A small 12 V motor drives its gear train through this pinion, at 9,000 rpm in both directions and with 15 mN·m when it stalls, at up to 80 °C. Measured from the motor's face, the 2 mm shaft ends at 6.5 mm and has a straight knurl of 2.02 mm over its last 4 mm, the bearing boss stands 1.7 mm high, and the mating wheel lies between 2.4 and 4.6 mm with its axis 10.4 mm away; it has 42 teeth of module 0.4 mm, a 25° pressure angle and a profile shift of -0.2, and 40,000 pinions are needed a year.

The centre distance and the 42-tooth wheel leave ten teeth for the pinion. At 25° that few would be slightly undercut, so the profile is shifted out by 0.2, which matches the wheel's -0.2. The tips are topped to 4.9 mm to keep a land.

Between the tooth roots and the 2 mm bore only 0.58 mm of wall remains. A moulded pinion that thin could creep or split on the knurl at 80 °C, so it is brass: turned and reamed from rod, then hobbed on its bore so that the teeth run true to it. The tooth load at stall is small, 15 mN·m / 2 mm = 7.5 N.

The wheel needs only 2.2 mm of face. I make the pinion 4.2 mm long for the sake of its grip on the shaft. A countersink of 2.6 mm at one end leads the shaft in.

The part in OpenSCAD (millimetres):

```openscad
// Motor pinion. Its countersunk end lies on z = 0, which is 2.1 mm from the motor's face; z points away from the motor.

$fn = 96;
eps = 0.01;

PRESSURE_ANGLE = 25;
SHIFT = 0.2;  // pinions are shifted out and wheels in
ROOT_FILLET = 0.4;  // in modules: every flank runs into its root circle without a corner
GEAR_MODULE = 0.4;
TEETH = 10;
PINION_D = 4.9;
PINION_THINNING = 0.04;
LEAD_IN_D = 2.6;
MOTOR_PINION_L = 4.2;
MOTOR_PINION_BORE = 2;

FILLET_STEPS = 12;
FLANK_STEPS = 15;

function polar(radius, angle, centre = [0, 0]) = centre + radius * [cos(angle), sin(angle)];

pitch = GEAR_MODULE * TEETH / 2;
base = pitch * cos(PRESSURE_ANGLE);
root = pitch - GEAR_MODULE * (1.25 - SHIFT);
tip = PINION_D / 2;
thickness = GEAR_MODULE * (PI / 2 + 2 * SHIFT * tan(PRESSURE_ANGLE)) - PINION_THINNING;

// half the angle that a tooth spans at a radius
function half_tooth(radius) =
    let (roll = acos(min(base / radius, 1)))
    (thickness / 2 / pitch + tan(PRESSURE_ANGLE) - tan(roll)) * 180 / PI - PRESSURE_ANGLE + roll;

// the fillet leaves the flank at the foot, and meets the root circle at the heel; inside the base circle the flank is radial
fillet_r = ROOT_FILLET * GEAR_MODULE;
centre = root + fillet_r;
heel = half_tooth(base) + asin(fillet_r / centre);

// one side of a tooth, from the tip to the heel
flank = [
    for (k = [FLANK_STEPS:-1:0])
        let (radius = base + (tip - base) * pow(k / FLANK_STEPS, 1.5))
        polar(radius, half_tooth(radius)),
    for (k = [0:FILLET_STEPS])
        let (from = half_tooth(base) - 90, to = heel - 180)
        polar(fillet_r, from + (to - from) * k / FILLET_STEPS, polar(centre, heel))
];

// one tooth points along +x
tooth = [
    for (k = [len(flank) - 1:-1:0]) [flank[k].x, -flank[k].y],
    [tip, 0],
    for (p = flank) p,
    polar(root, 180 / TEETH)
];

// Involute teeth with round roots
module pinion_outline() {
    polygon([
        for (k = [0:TEETH - 1])
            let (a = 360 * k / TEETH)
            for (p = tooth) [p.x * cos(a) - p.y * sin(a), p.x * sin(a) + p.y * cos(a)]
    ]);
}

// bore with a 90 degree countersink at z = 0
module countersunk_bore() {
    bore_r = MOTOR_PINION_BORE / 2;
    lead_in_r = LEAD_IN_D / 2;
    rotate_extrude()
        polygon([
            [0, -eps],
            [lead_in_r + eps, -eps],
            [bore_r, lead_in_r - bore_r],
            [bore_r, MOTOR_PINION_L + eps],
            [0, MOTOR_PINION_L + eps]
        ]);
}

difference() {
    linear_extrude(MOTOR_PINION_L) pinion_outline();
    countersunk_bore();
}
```
